This part holds a fingertip against the actuator strip of a rehabilitation glove. When the glove opens the hand, the part lifts the finger with it, at about 1.5 N.

Take the middle of the finger's end cap as datum. The strip above is 28 mm wide and ends 20 mm ahead of the datum with 13.5 mm corner radii. A seam runs 2 mm inside its edge and must catch your part. Padding 20 mm wide hangs 4.5 mm below the strip's underside, and the finger lies below that.

Fingertips are 16 to 20 mm thick, damp and sometimes without feeling, so there must be no hard edge. The finger's last joint lies about 24 mm behind the datum and has to bend freely. Yearly need: 120,000.

Fingers from 16 to 20 mm thick call for a material that gives, so the pocket is 1 mm stretch knit. It is drawn over a shaped pad, which makes a deep, round cup in one piece with no seam under the fingertip.

The cup is 21 mm deep outside. Less the knit and the padding, about 16 mm is left for the finger, and the knit stretches for thicker ones. Its nose slopes back toward the underside, as a fingertip does.

A flat flange 3.2 mm wide follows the strip's outline, so the seam 2 mm from the edge catches it all round. Small radii blend cup into flange. The pocket runs from 20 mm ahead of the datum to 22 mm behind it and ends open there, just short of the last joint.

The model, in FreeCAD:

```python
"""Finger pocket."""

import FreeCAD as App
import Part
from FreeCAD import Vector

KNIT = 1
STRIP_W = 28  # cloth on the back of a digit
TIP_REACH = 20
POCKET_DEEP = 21
POCKET_RAKE = 0.35
FLANGE = 3.2
POCKET_BACK = 22

EDGE = STRIP_W / 2


def strip(reach, back, top, deep):
    """A strip of cloth along a digit with a rounded tip, deep downwards from top."""
    block = Part.makeBox(back + reach, STRIP_W, deep, Vector(-back, -EDGE, top - deep))
    corners = [e for e in block.Edges
               if abs(e.BoundBox.ZLength - deep) < 0.01 and abs(e.CenterOfMass.x - reach) < 0.01]
    return block.makeFillet(EDGE - 0.5, corners)


def thimble(reach, deep, inset=0):
    """A fingertip under a slab, blended into it: a deep half round with a raked nose. It is a pocket's outside, or drawn in by inset, its inside."""
    radius, nose, back = EDGE - FLANGE - inset, reach - FLANGE - inset, -POCKET_BACK - 10
    lines = Part.makePolygon([
        Vector(nose, 0, 0),
        Vector(back, 0, 0),
        Vector(back, radius, 0),
        Vector(nose - radius, radius, 0),
    ])
    arc = Part.makeCircle(radius, Vector(nose - radius, 0, 0), Vector(0, 0, 1), 0, 90)
    profile = Part.Face(Part.Wire(lines.Edges + [arc]))
    half = profile.revolve(Vector(0, 0, 0), Vector(-1, 0, 0), 180)

    stretch, level = (deep - inset) / radius, inset - KNIT
    finger = half.transformGeometry(App.Matrix(
        1, 0, POCKET_RAKE * stretch, 0,
        0, 1, 0, 0,
        0, 0, stretch, 0.05,
        0, 0, 0, 1))

    slab = Part.makeBox(reach - back + FLANGE, 2 * STRIP_W, 2 * KNIT, Vector(back, -STRIP_W, level))
    front = Part.makeBox(100, 100, 100, Vector(-POCKET_BACK - 2 * KNIT - inset, -50, -50))
    pad = slab.fuse(finger).common(front)
    rim = [e for e in pad.Edges
           if abs(e.CenterOfMass.z - level) < 0.01
           and abs(e.CenterOfMass.y) < EDGE
           and -POCKET_BACK < e.CenterOfMass.x < reach]
    return pad.makeFillet(KNIT + inset, rim)


reach = TIP_REACH
deep = POCKET_DEEP

outside, inside = thimble(reach, deep), thimble(reach, deep, KNIT)
cloth = strip(reach, POCKET_BACK, KNIT / 2, deep + KNIT)
cloth = cloth.common(outside).cut(inside)

result = cloth
Part.show(result)
```
